- Holds a spinning spray head below a quadcopter's arm, and swings up 48 degrees when the arm folds.
- Datum: the swing axis; x along the arm, z down the hanging stalk as negative, in mm.
- Top: a yoke with cheeks 38.2 apart and an M6 pivot bolt. The bolt squeezes the cheeks, and friction holds the stalk. An acetal plug, 34.925 in diameter, sits inside the stalk from z = -14 to 14 and backs it against the squeeze. Screw heads in the yoke's bridge come down to z = 23.8.
- A fixed 8 mm pin at x = -23.1, z = -14 stops the stalk upright.
- Bottom: the head's socket, 38.34 bore, 22 deep, floor at z = -192, with two opposite side holes for 3.5 tapping screws at z = -180, along y like the pivot bolt.
- A guide for hose and leads will be welded to its side.
- A 50 N knock at z = -308, from any side.
- Pesticide and fertiliser. 800 a year.

Cheeks 38.2 mm apart and a 38.34 mm socket both suit one stock tube: 38.1 x 1.5 mm. It is 6061, which welds to its guide. Sawing and cross-drilling are all it needs. Its 35.1 mm bore takes the plug, which keeps the bolt from flattening the 1.5 mm wall.

The knock bends it with 50 N x 0.308 m = 15.4 N m. With the pivot hole on the stretched side, about 1,190 mm³ of section modulus is left, so the stress is 13 MPa. In bending, stiffness and the stock size settle the tube, not strength.

A knock toward the stop pin has a lever of only 14 mm there: it presses the wall on the pin with up to 50 N x 308 / 14 = 1,100 N, less what the cheeks' friction takes. The plug ends level with the pin, so it backs only the upper half of that contact. This is the tube's weak spot: after a hard knock, look for a dent there. The plug should be made 10 mm longer at its lower end, to z = -24, so that it backs the whole contact; the tube is empty there and stays as it is.

It runs from 14 mm above the pivot to the socket's floor, 206 mm in all. Its upper corner swings on a radius of √(14² + 19.05²) = 23.6 mm so even at its highest it stays below the level of the screw heads, 23.8.

The pivot hole is 6.2 mm. Two 2.8 mm pilot holes at the bottom take the head's tapping screws. The tube's face meets the stop pin with 0.05 mm to spare, so it hangs upright. It is anodised after welding.

CAD program (CadQuery, mm):

```python
"""Stalk."""

import cadquery as cq

STALK_D = 38.1
STALK_WALL = 1.5
STALK_Z = (-192, 14)
HEAD_PIN_Z = STALK_Z[0] + 12

tube = (
    cq.Workplane("XY", origin=(0, 0, STALK_Z[0]))
    .circle(STALK_D / 2)
    .circle(STALK_D / 2 - STALK_WALL)
    .extrude(STALK_Z[1] - STALK_Z[0])
)

cross_hole = cq.Workplane("XZ").circle(6.2 / 2).extrude(STALK_D, both=True)
head_pin_holes = cq.Workplane("XZ", origin=(0, 0, HEAD_PIN_Z)).circle(2.8 / 2).extrude(STALK_D, both=True)

result = tube.cut(cross_hole).cut(head_pin_holes)
```
